Two motor barrels of a robot arm are open at one end. Each needs a closure that keeps coolant mist out and gives the cable harness room to turn.

- The barrel's end face is the datum: 148 mm outside diameter, with an opening of 136 mm in one barrel and 134 mm in the other.
- Three M4 threads lie on a 112 mm circle, 120° apart, in lugs inside the opening.
- A soft seal lies on the face and must be held at 1 mm thickness, whatever the screw torque.
- The harness loop stands out about 30 mm beyond the face.
- The same piece must fit both barrels.
- No load but knocks and the seal's pressure; IP54.
- The fitter takes it off with a hex key from the end.
- 800 a year.

The harness sets the depth. A cap 36 mm deep with a 3 mm wall leaves 33 mm inside, plus 1 mm of seal, over a 30 mm loop.

At 800 a year one mould pays, so the cap is injection moulded in PC-ABS. The side tapers 1 in 12 and leaves the mould easily, and the outer edge is rounded 7 mm.

The screws sit at the bottom of three deep wells, so short M4 screws do and their heads stay below the end. Each well has its own boss inside.

Plastic under a screw creeps, and the seal would then lose its pressure. Under each well a 7.5 mm collar therefore reaches 1 mm through the seal to the metal, and its 5.45 mm hole grips a 5.5 mm steel sleeve that takes the screw's load. Collar and sleeve fix the seal's thickness.

CAD program (FreeCAD, mm):

```python
"""Motor cap. z = 0 is its rim, and its closed end is up; the barrel's end face lies at z = -1, under the seal."""

import math
import FreeCAD as App
import Part
from FreeCAD import Vector


def polar(radius, angle):
    return radius * math.cos(math.radians(angle)), radius * math.sin(math.radians(angle))


def circle_of(pcd, count, first=0):
    return tuple(polar(pcd / 2, first + 360 * k / count) for k in range(count))


PACKING = 1
LIMITER_D, LIMITER_BOSS_D = 5.5, 7.5  # steel sleeves that take the screws' load in the moulded covers
CAP_R, CAP_LENGTH, CAP_WALL, CAP_SPOTS = 74, 36, 3, circle_of(112, 3)


def wells(places, d, height):
    """Drafted wells for screw heads, or the bosses round them."""
    top_r = d / 2 + height * math.tan(math.radians(1.5))
    return [Part.makeCone(d / 2, top_r, height, place) for place in places]


def collars(spots):
    """Under a moulded cover's bosses: they pass through the gasket and bear on the casting"""
    return [Part.makeCylinder(LIMITER_BOSS_D / 2, PACKING, Vector(x, y, -PACKING)) for x, y in spots]


def limiter_holes(spots):
    """The lowest 4 mm grip the limiter."""
    r = (LIMITER_D - 0.05) / 2
    return [Part.makeCylinder(r, 4, Vector(x, y, -PACKING)) for x, y in spots]


def cap_form(wall):
    """The outside of a barrel's cap, or with a wall the room inside it."""
    height = CAP_LENGTH - wall
    form = Part.makeCone(CAP_R - wall, CAP_R - wall - height / 12, height)
    top_edges = [e for e in form.Edges if abs(e.CenterOfMass.z - height) < 0.001]
    form = form.makeFillet(7 - wall, top_edges)
    places = [Vector(x, y, CAP_WALL - wall) for x, y in CAP_SPOTS]
    return form.cut(wells(places, 9 + 1.5 * wall, CAP_LENGTH))


cap = cap_form(0).cut(cap_form(CAP_WALL))
cap = cap.fuse(collars(CAP_SPOTS)).removeSplitter()
cap = cap.cut(limiter_holes(CAP_SPOTS))

result = cap
Part.show(result)
```
